- Lower half of a small radio's housing, tied to the outside of a helicopter's landing leg.
- Datum: the leg's outer face, y down the leg, from the housing's centre.
- Leg: flat, about 19 mm wide with its tape. Two cable ties, 4.8 mm wide, go round leg and housing at y ±14.5.
- Circuit board: 38 x 50 x 1.6 mm, underside 5 mm above the leg, with parts up to 3 mm high below it. Screw holes at (-15.5, -21.5) and (15.5, 21.5).
- Lid: meets this piece 4.5 mm above the leg. Its rim runs from y -34 to 39 and is 45 mm wide in the middle, 20 at the top end and 16 at the foot. Two pegs, 2.5 mm thick and 2 long, point down at y -27.6 and 29.
- Vibration, wet grass, oil.
- 300 a year.

The lid's outline is a free curve and there are only 300 a year, so this half is sintered in PA12. It is a shallow tray with 1.5 mm walls, 4.5 mm high, whose rim follows the lid's.

The floor is a tenth smaller than the rim, so the sides flare. The ties come up from a leg less than half as wide as the tray, and they lie against a slanted side instead of cutting over a square corner.

Two posts, 5.5 mm in diameter, hold the board 3.5 mm above the floor, which clears the parts on its underside. Their 1.7 mm pilot holes run right through, to give the short tapping screws their full grip.

Two more posts end at the rim with 3 mm sockets for the lid's pegs. The pegs only locate the lid. The ties hold it down, so it needs no screws.

The part in CadQuery (millimetres):

```python
"""Radio case. A shallow tray with flared sides."""

import math
import cadquery as cq

PILOT = {2.2: 1.7, 2.9: 2.3}  # pilot holes of the tapping screws
RADIO_ROWS = [(-34, 10, 9), (-26, 20.5, 17.5), (-17, 22.5, 20.5), (17, 22.5, 20.5), (27, 20, 15.5), (39, 8, 7.5)]  # down the leg, half width, height
RADIO_WALL, RADIO_SEAM, RADIO_FLARE, RADIO_PEGS, RADIO_PEG = 1.5, 4.5, 0.9, (-27.6, 29), (2.5, 2)  # flare: floor over rim; the lid's pegs: places, size
BOARD_HOLES = [(-15.5, -21.5), (15.5, 21.5)]
BOARD_Z = 5


def faired(rows, x):
    """The sizes at x, on curves that pass through the rows and never overshoot them."""
    rates = [[(v - u) / (b[0] - a[0]) for u, v in zip(a, b)] for a, b in zip(rows, rows[1:])]
    slopes = [rates[0], *([2 * p * q / (p + q) if p * q > 0 else 0 for p, q in zip(a, b)] for a, b in zip(rates, rates[1:])), rates[-1]]
    k = min(max(sum(r[0] <= x for r in rows) - 1, 0), len(rows) - 2)
    h = rows[k + 1][0] - rows[k][0]
    t = (x - rows[k][0]) / h
    return [(1 + 2 * t) * (1 - t) ** 2 * a + t * (1 - t) ** 2 * h * p + t * t * (3 - 2 * t) * b + t * t * (t - 1) * h * q
            for a, b, p, q in zip(rows[k], rows[k + 1], slopes[k], slopes[k + 1])][1:]


def wall_across(rows, x, wall):
    """What a wall takes from each of those sizes; more where the skin slants."""
    return [wall * math.hypot(1, b - a) for a, b in zip(faired(rows, x - 0.5), faired(rows, x + 0.5))]


def radio_arch(y, half, top, foot):
    return (
        cq.Workplane("XZ", origin=(0, y, 0))
        .bezier([(half, foot), (half, top), (0, top + (top - foot) / 3), (-half, top), (-half, foot)])
        .close()
        .val()
    )


def radio_dome(inset, foot):
    """The lid's shape, whose rim this piece follows: blunt at its top end, it tapers to about the leg's width at its foot."""
    places = [RADIO_ROWS[0][0] + inset, *(row[0] for row in RADIO_ROWS[1:-1]), RADIO_ROWS[-1][0] - inset]
    arches = [radio_arch(y, *(size - wall for size, wall in zip(faired(RADIO_ROWS, y), wall_across(RADIO_ROWS, y, inset))), foot) for y in places]
    first, *others = [cq.Solid.makeLoft(run) for run in (arches[:3], arches[2:4], arches[3:])]
    dome = cq.Workplane(obj=first)
    for other in others:
        dome = dome.union(cq.Workplane(obj=other))
    return dome


def radio_plan(inset):
    rim = radio_dome(inset, RADIO_SEAM - 0.5).section(RADIO_SEAM).faces().val().outerWire()
    return rim.moved(cq.Location((0, 0, -RADIO_SEAM)))


def radio_tub(inset):
    rim = radio_plan(inset)
    floor = rim.scale(RADIO_FLARE).moved(cq.Location((0, 0, inset)))
    return cq.Workplane(obj=cq.Solid.makeLoft([floor, rim.moved(cq.Location((0, 0, RADIO_SEAM)))]))


pegs = [(0, y) for y in RADIO_PEGS]

case = radio_tub(0).cut(radio_tub(RADIO_WALL))
case = (
    case.union(cq.Workplane("XY", origin=(0, 0, 1)).pushPoints(BOARD_HOLES).circle(5.5 / 2).extrude(BOARD_Z - 1))
    .copyWorkplane(cq.Workplane("XY", origin=(0, 0, BOARD_Z)))
    .pushPoints(BOARD_HOLES)
    .hole(PILOT[2.2])
)
case = (
    case.union(cq.Workplane("XY", origin=(0, 0, 1)).pushPoints(pegs).circle(5.5 / 2).extrude(RADIO_SEAM - 1))
    .copyWorkplane(cq.Workplane("XY", origin=(0, 0, RADIO_SEAM)))
    .pushPoints(pegs)
    .hole(RADIO_PEG[0] + 0.5, RADIO_PEG[1] + 0.3)
)

result = case
```
